The right wing of a 15 m aircraft ends at a plywood rib. Design the rear part of the tip that goes beyond it; four a year.

Datum: x aft from the wing's leading edge, y outward from the rib's face, z up. At the rib the underside is flat at z = 36.1. The upper surface follows lines through (769, 36.1), (557, 88.1) and (421, 109.8), eased with radii of about 1,550 and 1,360. The tip's front part meets yours on the plane x = 430. That joint is 71 deep at the rib and runs out to a point at about y = 190, z = 95.

The span allows 220.5 beyond the rib. Aerodynamics wants the tip raked aft and slightly raised. Air load is under 10 N, but people will lift and bump it. Expect sun and −25 °C.

A raked, rising tip curves in every direction and only four are needed, so I print it in PA12 with no mould. Bare PA12 stands the cold but turns brittle in the sun, so the outside gets a primer for plastics and an opaque, UV-resistant white paint. The glue faces, at the rib and at x = 430, are masked and stay bare.

The underside climbs from z = 36 at the rib to 112 at the outer end, 220 out, while the nose sweeps aft to x = 660. The part is hollow to keep weight off the end of the wing. Its wall is 1 mm at the rib and thickens outward, and the last 20 mm are solid, because that is where it gets bumped.

A 1 mm wall at x = 430 gives a face to glue to the front part. A second web at x = 590 supports the broad, nearly flat surfaces between there and the trailing edge.

At the rib a flange 7 mm wide and 2 mm thick takes the glue. The opening inside it also lets the loose powder out of both chambers.

CAD program (CadQuery, mm):

```python
"""Right tip rear: PA12, painted white outside against the sun, with its glue faces left bare."""

import math
from itertools import pairwise
import cadquery as cq

SHARP_EDGE = 1112
AEROFOIL = [(SHARP_EDGE, 0, 0), (770, 84, 2500), (550, 119, 2200), (350, 132, 1700), (190, 126, 700), (85, 102, 300),
            (24, 71, 110), (-6, 40, 22), (14, 13, 30), (90, 0, 550), (160, 0, 0)]       # corners: x, z, radius
TIP_ROWS = [(0, 76.5, 769, 36.1), (70, 118, 773, 42), (130, 212, 778, 55), (175, 355, 783, 74), (205, 520, 787, 95),
            (220, 660, 790, 112)]   # raked tip: y, nose, sharp edge, underside
PRINT_WALL, TIP_SPLIT = 1, 430      # printed in two lengths


def rounded(corners, y):
    """Lines through corners (x, z, radius), joined by tangent arcs and closed, at station y."""
    points = [cq.Vector(p[0], p[1]) for p in corners]
    outline = cq.Workplane("XZ", origin=(0, y, 0)).moveTo(points[0].x, points[0].y)
    for a, b, c, (_, _, radius) in zip(points, points[1:], points[2:], corners[1:]):
        back, on = (a - b).normalized(), (c - b).normalized()
        half = back.getAngle(on) / 2
        tangent = radius / math.tan(half)
        start, end = b + back * tangent, b + on * tangent
        middle = b + (back + on).normalized() * (radius * (1 / math.sin(half) - 1))
        outline = outline.lineTo(start.x, start.y).threePointArc((middle.x, middle.y), (end.x, end.y))
    return outline.lineTo(points[-1].x, points[-1].y).close()


def inset(corners, depth):
    """The same corners, so much further inside; they run from the tail over the top and round the nose."""
    points = [cq.Vector(p[0], p[1]) for p in corners]
    normals = [cq.Vector(a.y - b.y, b.x - a.x).normalized() for a, b in pairwise(points)]
    moved = [p + (m + n) * (depth / (1 + m.dot(n))) for p, m, n in zip(points, [normals[0], *normals], [*normals, normals[-1]])]
    return [(p.x, p.y, radius and radius - depth) for p, (_, _, radius) in zip(moved, corners)]


def between(a, b, share):
    return a[0] + (b[0] - a[0]) * share, a[1] + (b[1] - a[1]) * share, 0


def smooth(rows, x):
    """The row at x, on curves that pass through the given rows and never overshoot them."""
    rates = [[(v - u) / (b[0] - a[0]) for u, v in zip(a, b)] for a, b in pairwise(rows)]
    slopes = [rates[0], *([2 * p * q / (p + q) if p * q > 0 else 0 for p, q in zip(a, b)] for a, b in pairwise(rates)), rates[-1]]
    k = min(max(sum(row[0] <= x for row in rows) - 1, 0), len(rows) - 2)
    step = rows[k + 1][0] - rows[k][0]
    t = (x - rows[k][0]) / step
    return [(1 + 2 * t) * (1 - t) ** 2 * a + t * (1 - t) ** 2 * step * p + t * t * (3 - 2 * t) * b + t * t * (t - 1) * step * q
            for a, b, p, q in zip(rows[k], rows[k + 1], slopes[k], slopes[k + 1])]


def short_of_edge(corners, distance):
    return between(corners[0], corners[1], distance / (corners[0][0] - corners[1][0]))


def tip_section(y, nose, tail, floor, wall):
    share = (tail - nose) / (SHARP_EDGE - AEROFOIL[7][0])
    corners = [(tail + (x - SHARP_EDGE) * share, floor + z * share, radius * share) for x, z, radius in AEROFOIL]
    top = short_of_edge(corners, 8 + 7 * wall)
    return rounded(inset([top, *corners[1:-1], (top[0], floor, 0)], wall), y)


def loft(sections):
    return cq.Workplane(obj=cq.Solid.makeLoft([section.val() for section in sections]))


TIP_STATIONS = (0, 35, 70, 100, 130, 155, 175, 192, 205, 214, 220)
TIP_WEBS = [(TIP_SPLIT, 2 * PRINT_WALL), (590, PRINT_WALL)]
TIP_FLANGE, TIP_HOLLOW = 2, 200     # glued to the tip rib; solid further out

rows = [smooth(TIP_ROWS, y) for y in TIP_STATIONS]

# the wall thickens where the tip curls up
room = loft([tip_section(y, nose + y / 35, tail, floor, PRINT_WALL * (1 + (y / TIP_STATIONS[-1]) ** 3))
             for y, nose, tail, floor in rows])
room = room.intersect(
    cq.Workplane("XY", origin=(0, TIP_FLANGE, 0)).box(1000, TIP_HOLLOW - TIP_FLANGE, 500, centered=(False, False, True))
)
for x, thickness in TIP_WEBS:
    room = room.cut(cq.Workplane("XY", origin=(x, 0, 0)).box(thickness, 500, 500))

tip = (
    loft([tip_section(*row, 0) for row in rows])
    .cut(room)
    .cut(tip_section(*TIP_ROWS[0], 7).extrude(-2 * TIP_FLANGE))
)

result = tip.intersect(
    cq.Workplane("XY", origin=(TIP_SPLIT, 0, 0)).box(1000, 500, 500, centered=(False, True, True))
)
```
